Two pegs hold each glass vessel down in a water bath, since an empty vessel floats up with about 7 N. An analyst turns them by hand to free it.

Heights are from the top of the plate on which the peg stands. The vessel's flange is 130 mm across; its underside lies at 1.5 mm and it is 3.5 to 4.5 mm thick. The peg's axis is 73 mm from the vessel's. A lid 112 mm across lies on the vessel and must stay free.

The peg turns on a bought shoulder screw: shoulder 5 mm across and 7 mm long, head 8.5 x 2.5 mm. Under the head sits a wave spring, 5.3 x 8 mm, 7.5 mm high when free, giving 15 N at 4.5 mm.

Wet, 40 °C, now and then a splash of dilute acid that is wiped off. 6400 a year.

At 6400 a year a small mould pays. Acetal slides on glass and steel without grease and stands water and brief splashes.

The body is 15 mm across, so it passes the flange edge, 8 mm from its axis, with 0.5 mm to spare. A lug reaches out 13.5 mm: 5.5 mm over the flange, and 3.5 mm short of the lid.

The lug's underside is 5 mm above the foot. On a 4 mm flange a level peg would therefore ride 0.5 mm off the plate, with the spring at 4.5 mm. The flange bears on one side only, so the peg tips by about 2° and the far edge of its foot stays on the plate. A ramp, 3 mm long and 1.2 mm high, runs round the lug. Its outer edge starts at 6.2 mm, above even the thickest flange at 6 mm, so a turn of the hand makes it climb. On the thinnest flange the foot just meets the plate, and the spring still gives 12.5 N. A rising vessel pushes 8 mm beside the axis and tips the peg about the far edge of its foot, 7.35 mm behind the axis. That takes 12.5 x 7.35 / 15.35 = 6 N a peg, 12 N in all, and the vessel has only 7 N.

Spring and screw head sit in a pocket over a 2 mm floor. The mould parts where the ramp ends, with draft both ways.

CAD program (CadQuery, mm):

```python
"""Vessel peg. Turned by hand, the ramp of its lug climbs the vessel's flange against a spring; a quarter turn frees the vessel. z = 0 is the peg's foot, not the top of the plate."""

import cadquery as cq

VESSEL_FLANGE_T = 4
RING_T = 1.5
PEG_D = 15
PEG_H = 9.5
PEG_LUG = 6
PEG_LIFT = 0.5
PEG_RAMP = (3, 1.2)
PEG_FLOOR = 2
PEG_PIN = 5


def turned(*points):
    """Revolves a half section of (radius, z) about Z."""
    return cq.Workplane("XZ").polyline(points).close().revolve(360, (0, 0), (0, 1))


PEG_UNDER = RING_T + VESSEL_FLANGE_T - PEG_LIFT

(run, rise), r = PEG_RAMP, PEG_D / 2

rim = (
    cq.Workplane("XY", origin=(-PEG_LUG / 2, 0, PEG_UNDER + rise))
    .slot2D(PEG_LUG + PEG_D, PEG_D)
    .extrude(PEG_H - PEG_UNDER - rise, taper=2)
)
ramp = (
    cq.Workplane("XY", origin=(-PEG_LUG / 2, 0, PEG_UNDER))
    .slot2D(PEG_LUG + PEG_D - 2 * run, PEG_D - 2 * run)
    .workplane(offset=rise)
    .slot2D(PEG_LUG + PEG_D, PEG_D)
    .loft(ruled=True)
)
bore = turned(
    (0, 0),
    (PEG_PIN / 2 + 0.15, 0),
    (PEG_PIN / 2 + 0.15, PEG_FLOOR),
    (4.7, PEG_FLOOR),
    (4.9, PEG_H),
    (0, PEG_H),
)
peg = (
    turned((0, 0), (r - 0.15, 0), (r, PEG_UNDER + rise), (0, PEG_UNDER + rise))
    .union(rim)
    .union(ramp)
    .cut(bore)
)

result = peg
```
